This propeller lifts one corner of a small indoor drone and turns anticlockwise seen from above. Heights are from the motor's front face, radii from its shaft.

- Shaft: plain, 1.0 mm, standing 5.0 high. A bearing nose, 3.0 across, stands 0.5 high round it.
- Two motor clips rise to 2.7, between radii 3.9 and 4.9.
- Cage ribs begin at radius 37.8; the next shaft is 85 mm away.
- Duty: 0.38 N of thrust at 25,500 rpm, for about 2 mN·m of torque; 4 mN·m at the motor's current limit.
- It must go on without glue or tools for the shaft, and come off when a motor is changed.
- Crashes into nets and ribs are normal.
- 120,000 a year.

Two blades reach radius 33, which leaves 4.8 mm to the ribs. PA6 is injection moulded because it fills thin edges and survives knocks.

- The chord is widest, 7.6 mm, at radius 15. Blade angle falls from about 23° near the hub to 8° at the tip, since the outer sections move faster.
- The nose is round. The trailing edge is 0.3 mm thick, thin for low drag yet still mouldable.
- The bore has six flats, 0.92 mm across. The 1 mm shaft crushes them, which grips without glue and forgives small errors in the bore.
- The bore is 4.1 mm deep and the shaft stops on its floor. That sets the hub 0.9 mm above the motor's face, 0.4 clear of the nose.
- A stem 3.6 mm thick passes between the clips, and the blades' lowest edges run about 1.9 mm above them.
- A dimple on top keeps the gate's scar below the surface.

Thrust remains to be tested.

The part in CadQuery (millimetres):

```python
"""Anticlockwise propeller. Heights are from the hub's underside, 0.9 above the motor's front face."""

import math
import cadquery as cq

SHAFT_D = 1
HUB_D, HUB_H, STEM_D, STEM_H = 4.6, 7.2, 3.6, 3
DIMPLE_D, DIMPLE_H = 1, 0.4  # holds the gate's scar
PROP_BORE, PROP_BORE_L = SHAFT_D - 0.08, 4.1  # across six flats, which the motor's 1 mm shaft crushes; it stops on the bore's floor
BLADE_Z, TRAILING_EDGE = 5, 0.3
BLADE = (  # radius, chord seen from above, rise from trailing to leading edge, thickness, camber
    (1.2, 3.4, 1.9, 1.4, 0.1), (5.5, 5.3, 2.3, 1.3, 0.25), (10, 6.9, 2.3, 1.15, 0.4), (15, 7.6, 2, 1.05, 0.45),
    (20, 7.4, 1.6, 0.95, 0.4), (25, 6.6, 1.2, 0.85, 0.3), (29, 5.3, 0.8, 0.8, 0.2), (33, 3.5, 0.5, 0.7, 0.1),
)
AEROFOIL = ((0.75, 0.68), (0.5, 0.93), (0.3, 1), (0.12, 0.85), (0.03, 0.48))  # from the trailing edge to the round nose: share of the chord behind the nose, share of the thickness


def camber_point(row, hand, behind):
    """On a blade's camber line, this share of the chord behind the leading edge."""
    r, chord, rise, _, camber = row
    return cq.Vector(r, hand * (0.5 - behind) * chord, BLADE_Z + (0.5 - behind) * rise + 4 * behind * (1 - behind) * camber)


def aerofoil(row, hand):
    """One curve from the trailing edge over the back, round the nose and along the face."""
    stations = [(1, TRAILING_EDGE)] + [(behind, share * row[3]) for behind, share in AEROFOIL]
    stations = [(behind, thick, -1) for behind, thick in stations] + [(0, 0, 0)] + [(behind, thick, 1) for behind, thick in stations[::-1]]
    points = [camber_point(row, hand, behind) - cq.Vector(0, 0, side * thick / 2) for behind, thick, side in stations]
    curve = cq.Edge.makeSpline(points, parameters=[side * math.sqrt(behind) for behind, _, side in stations])
    return cq.Wire.assembleEdges([curve, cq.Edge.makeLine(points[-1], points[0])])


hand = 1

blade = cq.Workplane(obj=cq.Solid.makeLoft([aerofoil(row, hand) for row in BLADE]))
hub = (
    cq.Workplane("XZ")
    .polyline([(0, 0), (STEM_D / 2 - 0.05, 0), (STEM_D / 2, STEM_H - 0.4), (HUB_D / 2 - 0.03, STEM_H + 0.2), (HUB_D / 2, BLADE_Z),
               (HUB_D / 2 - 0.03, HUB_H), (0, HUB_H)])
    .close()
    .revolve(360, (0, 0), (0, 1))
    .faces(">Z").edges().fillet(0.8)
)
prop = (
    hub
    .union(blade)
    .union(blade.rotate((0, 0, 0), (0, 0, 1), 180))
    .cut(cq.Workplane("XY").polygon(6, PROP_BORE / math.cos(math.pi / 6)).extrude(PROP_BORE_L))
    .cut(cq.Workplane(obj=cq.Solid.makeCone(SHAFT_D / 2 + 0.3, SHAFT_D / 2 - 0.1, 0.4)))
    .cut(cq.Workplane(obj=cq.Solid.makeCone(DIMPLE_D / 2 - 0.05, DIMPLE_D / 2, DIMPLE_H, pnt=cq.Vector(0, 0, HUB_H - DIMPLE_H))))
)

result = prop
```
